Each drive wheel of a small driverless cart is pressed down by a coil spring, and this upright, on a 3 mm floor plate with a 6.6 mm hole (plate top is z = 0), holds the spring's upper end and the stop for the wheel's rise. The spring stands on a moving lug at z 31, which has an 18 mm hole round the upright, and ends at z 83 under a sliding cap 5 mm thick with an 8.5 mm bore, whose height must be adjustable by 6 mm each way; the rise stop is a washer with an 8.4 mm bore whose underside must stay at z 45 whatever the spring's setting. The upright is pulled up by at most 850 N in all, the deck's underside is at z 121, and the yearly need is 400.

Two heights have to be held on one stem: one fixed, one adjustable. A shoulder settles the first. The stem is 10 mm thick up to z 45 and M8 from there on, so the stop washer sits on the shoulder under a nut of its own. The spring's cap slides on the thread above and is set by a second nut, without touching the stop.

The thread runs on to z 118, 3 mm below the deck, which leaves room for the nut at the top of its range. The 10 mm part has 4 mm of space all round in the lug's hole, so the lug can swing without rubbing.

An M6 thread, 22 mm deep, takes a screw from under the floor plate. At 850 N the screw sees 850/20 = 42 MPa, and the 2 mm wall round its thread 850/50 = 17 MPa.

Nothing is welded, so I choose free-cutting steel, turned from bright bar and zinc plated.

CAD program (build123d, mm):

```python
"""Spring post."""

from build123d import *

ON_Z = (Align.CENTER, Align.CENTER, Align.MIN)
BASE_Z, BASE_T = 73, 3
FLOOR_Z = BASE_Z + BASE_T
LUG = (44, 44, 16)
LUG_SEAT = 2
LUG_Z = 93
SPRING_Z = LUG_Z + LUG[2] - LUG_SEAT
STEM_D, STEM_L, STEM_HOLE = 10, 118, 22
BUFFER_H = 8
BUMP_GAP = 6
BUMP_WASHER_Z = SPRING_Z + BUMP_GAP + BUFFER_H
STEM_THREAD = FLOOR_Z + STEM_L - BUMP_WASHER_Z


def turned(points):
    """Half a section as (radius, height), to be revolved about z."""
    with BuildSketch(Plane.XZ) as section:
        with BuildLine():
            Polyline(*points, close=True)
        make_face()
    return section.sketch


def drilled(d, depth, z, way):
    """Half the section of a blind tapped hole that enters the face at z, with its tap drill's cone."""
    return turned([(0, z), (d / 2, z), (d / 2, z + way * depth), (0, z + way * (depth + 0.3 * d))])


with BuildPart() as post:
    Cylinder(STEM_D / 2, STEM_L - STEM_THREAD, align=ON_Z)
    Cylinder(8 / 2, STEM_L, align=ON_Z)
    chamfer(post.edges().filter_by(GeomType.CIRCLE).sort_by(Axis.Z)[-1], 1)
    revolve(drilled(6, STEM_HOLE, 0, 1), Axis.Z, mode=Mode.SUBTRACT)

result = post.part
```
